- Body of a small servo motor: holds the stator, joins two end shields, and sheds heat. It may reach 100 °C.
- Datum: front face.
- Stator: 55.96 mm across, 35 mm long, starting at 17.5 mm, put in from the rear and bonded. Torque on it: 3.1 N m.
- Front shield: 54.97 mm spigot, 2.5 mm long; M3 screws at x ±25.7, y ±16.8 mm, reaching 7.2 mm.
- Rear shield, seated at 60 mm: 55.97 mm spigot, 2.5 mm long; M3 screws at x ±26.2, y ±16.8 mm, reaching 6 mm; M2.5 screws at x ±16.8, y ±26.2 mm, reaching 6.6 mm.
- Four M5 heads, 8.5 mm wide, on a 70 mm circle at 45°, lie on the front shield and are tightened from the rear.
- One side takes a label of 54 × 34 mm.
- Room: 65 mm square. 3,000 a year.

Everything outside the bore is the same along the whole length, so an extrusion gives the shape and the shop only saws, bores and taps. 6063-T6 extrudes cleanly and carries heat well.

The section is 60 mm square with a notch in each corner. The notch's 4.75 mm radius gives the 8.5 mm screw heads 0.5 mm of room and a straight path for the key. Between notches the sides stay flat, wide enough for the label. The lobes beside the notches hold the threads.

From the rear the bore is 56 mm, down to a shoulder at 17.5 mm that sets the stator's position; in front it is 55 mm. The wall is 2 mm at the middle of each side. Bond stress is tiny: 3.1 N m is 110 N over some 6,000 mm². Curing the epoxy at 120 °C, above the running temperature, leaves the aluminium shrunk onto the stator.

The model, in CadQuery:

```python
"""Motor housing."""

import math
import cadquery as cq

EDGE = 0.3
PITCH = {2.5: 0.45, 3: 0.5, 4: 0.7, 5: 0.8, 6: 1, 8: 1.25}
TAP_DRILL = {2.5: 2.05, 3: 2.5, 4: 3.3, 5: 4.2, 6: 5, 8: 6.8}
POINT, RUN_OUT = 140, 2  # drill point; pitches of drilled hole under a thread
FRAME = 60
NOTCH = 20
NOTCH_R = 4.75
LOBE_R = 1.5
HOUSING_L = 60
LOBE_X, LOBE_Y, LOBE_THREAD = 26.2, 16.8, 9  # screws in the housing's lobes
FRONT_LOBE_X = 25.7  # the front screws stand further in, which leaves a wall beside their counterbores in the front shield
HOUSING_BORE = 55
STATOR_D = 56
STACK_AT = 17.5


def tan(degrees):
    return math.tan(math.radians(degrees))


def corners(x, y):
    return [(x, y), (-x, y), (-x, -y), (x, -y)]


LOBE_HOLES = corners(LOBE_X, LOBE_Y)
FRONT_HOLES = corners(FRONT_LOBE_X, LOBE_Y)
SHIELD_HOLES = corners(LOBE_Y, LOBE_X)


def revolved(points):
    """A round piece about Z from its half section (r, z)."""
    return cq.Workplane("XZ").polyline(points).close().revolve(360, (0, 0, 0), (0, 1, 0))


def tapped_hole(size, depth):
    """A blind thread with its drilled run-out, from z = 0 down."""
    core, bottom = TAP_DRILL[size] / 2, -depth - RUN_OUT * PITCH[size]
    return revolved([(0, 0), (size / 2, 0), (size / 2, -depth), (core, -depth), (core, bottom), (0, bottom - core / tan(POINT / 2))]).val()


def from_rear(hole, points, z):
    return cq.Workplane("XY", origin=(0, 0, z)).pushPoints(points).eachpoint(lambda loc: hole.moved(loc), True)


def from_front(hole, points, z):
    front = cq.Plane(origin=(0, 0, z), xDir=(1, 0, 0), normal=(0, 0, -1))
    return cq.Workplane(front).pushPoints(points).eachpoint(lambda loc: hole.moved(loc), True)


def on_frame(edge):
    """Whether an upright edge lies on the outside of the square frame."""
    return max(abs(edge.Center().x), abs(edge.Center().y)) > FRAME / 2 - 0.01


m3, m2_5 = tapped_hole(3, LOBE_THREAD), tapped_hole(2.5, LOBE_THREAD - 1)

# The square frame with a notch for the screw heads in each corner
notches = (
    cq.Workplane("XY")
    .pushPoints(corners(FRAME / 2, FRAME / 2))
    .rect(FRAME - 2 * NOTCH, FRAME - 2 * NOTCH)
    .extrude(HOUSING_L)
)
housing = cq.Workplane("XY").rect(FRAME, FRAME).extrude(HOUSING_L).cut(notches)
housing = housing.edges("|Z").filter(lambda e: not on_frame(e)).fillet(NOTCH_R)
housing = housing.edges("|Z").filter(on_frame).fillet(LOBE_R)

bore = revolved([
    (0, 0),
    (0, HOUSING_L),
    (STATOR_D / 2 + EDGE, HOUSING_L),
    (STATOR_D / 2, HOUSING_L - EDGE),
    (STATOR_D / 2, STACK_AT),
    (HOUSING_BORE / 2, STACK_AT),
    (HOUSING_BORE / 2, EDGE),
    (HOUSING_BORE / 2 + EDGE, 0),
])

result = (
    housing.cut(bore)
    .cut(from_front(m3, FRONT_HOLES, 0))
    .cut(from_rear(m3, LOBE_HOLES, HOUSING_L))
    .cut(from_rear(m2_5, SHIELD_HOLES, HOUSING_L))
)
```
